- Task: hold a live brass brush box in an aluminium motor housing, insulated for 170 V, and take the screw cap above it.
- Datum: the box's inner end, z = 0, z outward, x toward the motor's front.
- Box: 19 mm diameter, 28.9 long, with a 16.1 x 5.1 brush slot. Two 2.5 mm cross holes at z = 20 are there to anchor this piece. A cable lug needs the box bare up to z = 11.
- Housing port: 22 mm bore from about z = 29 to a shoulder at z = 36, then a 25 mm pocket. At one of the motor's two ports a dowel boss, cut by the bore, brings the aluminium in to about z = 23 on one side. A 2.2 mm notch, 3 deep, lies at x = -11.
- Cap: M18 x 1, pressing a 0.8 mm contact plate on the box's outer end; O-ring 18 x 1.5 under its rim.
- The brush must stay aligned when the cap is tightened.
- About 80 °C, carbon dust, coolant outside.
- 6,000 a year.

Insulation, alignment and a thread are wanted in one small piece round a metal insert. It is moulded over the box in PBT-GF30 V0, a flame-retardant grade stiff enough for the thread. The plastic fills the two cross holes, so the box can neither turn nor pull out.

The body starts at z = 11.5, clear of the lug, and leaves some 17 mm between bare brass and the port, but nearly 12 mm where the dowel boss reaches in. It tapers from 21.4 to 21.9 mm, which gives draft and a thin glue gap in the 22 mm bore. That leaves 1.2 to 1.4 mm of plastic over the box.

A flange of 24.7 x 2.5 mm rests on the shoulder. Under it a 2 mm key fits the notch; it sets the brush's direction and takes the cap's torque. The M18 x 1 thread is tapped from the top to z = 30.9. A recess of 21.3 x 1 mm above it holds the O-ring.

CAD program (FreeCAD, mm):

```python
"""Brush sleeve. Moulded over the box, which it insulates from the housing; the cap screws into it."""

import FreeCAD as App
import Part
from FreeCAD import Vector

PITCH = {3: 0.5, 4: 0.7, 5: 0.8, 6: 1}
COMMUTATOR_D = 50
POCKET_R = 62.5
CAP_THREAD = 18
CAP_PITCH = 1
CAP_GROOVE = (21.3, 1)
BRUSH_L = 20
BRUSH_SPRING = dict(wire=0.4, outer=6, active_coils=14, free_length=42, fitted_length=10.4)  # 2.9 N, and 2 N after 10 of wear
BOX_R, BOX_D, BOX_EDGE, BOX_BARE, ANCHOR_Z = 26.5, 19, 0.3, 11.5, 20
TERMINAL = (2, -6.6, 6.5)  # the lug's seat in the box
HOLDER_D = 22
HOLDER_FLANGE = (24.7, 2.5)
HOLDER_KEY = (2, 2.5)
GLUE_GAP = 0.1
BRUSH_TOP = COMMUTATOR_D / 2 + BRUSH_L
BOX_L = BRUSH_TOP + BRUSH_SPRING["fitted_length"] - BOX_R

ANCHORS = [(0, side * TERMINAL[1], ANCHOR_Z) for side in (-1, 1)]
HOLDER_SEAT = POCKET_R - BOX_R
HOLDER_TOP = HOLDER_SEAT + HOLDER_FLANGE[1]
HOLDER_THREAD = HOLDER_TOP - BOX_L - 2 * CAP_PITCH


def make_brush_box():
    """The outside of the box, with its anchor holes."""
    box = Part.makeCylinder(BOX_D / 2, BOX_L)
    box = box.makeChamfer(BOX_EDGE, [e for e in box.Edges if isinstance(e.Curve, Part.Circle)])
    for x, y, z in ANCHORS:  # the sleeve's plastic fills these
        box = box.cut(Part.makeCylinder((3 - PITCH[3]) / 2, 2 * BOX_D, Vector(x - BOX_D, y, z), Vector(1, 0, 0)))
    return box


def sleeve_moulding():
    seat, core, groove = (HOLDER_D - GLUE_GAP) / 2, (CAP_THREAD - CAP_PITCH) / 2, HOLDER_TOP - CAP_GROOVE[1]
    sleeve = Part.makeCone(seat - 0.25, seat, HOLDER_SEAT - BOX_BARE, Vector(0, 0, BOX_BARE))
    sleeve = sleeve.fuse(Part.makeCylinder(HOLDER_FLANGE[0] / 2, HOLDER_FLANGE[1], Vector(0, 0, HOLDER_SEAT)))
    # the key sets the brush along the bars, and takes the cap's torque
    key = Part.makeCylinder(HOLDER_KEY[0] / 2, HOLDER_KEY[1], Vector(-HOLDER_D / 2, 0, HOLDER_SEAT - HOLDER_KEY[1]))
    sleeve = sleeve.fuse(key).removeSplitter()
    sleeve = sleeve.cut(Part.makeCone(core, core + 0.08, groove - BOX_L, Vector(0, 0, BOX_L)))
    sleeve = sleeve.cut(Part.makeCylinder(CAP_GROOVE[0] / 2, CAP_GROOVE[1], Vector(0, 0, groove)))
    return sleeve.cut(make_brush_box())


thread = Part.makeCylinder(CAP_THREAD / 2, HOLDER_THREAD, Vector(0, 0, HOLDER_TOP - HOLDER_THREAD))

result = sleeve_moulding().cut(thread).removeSplitter()
Part.show(result)
```
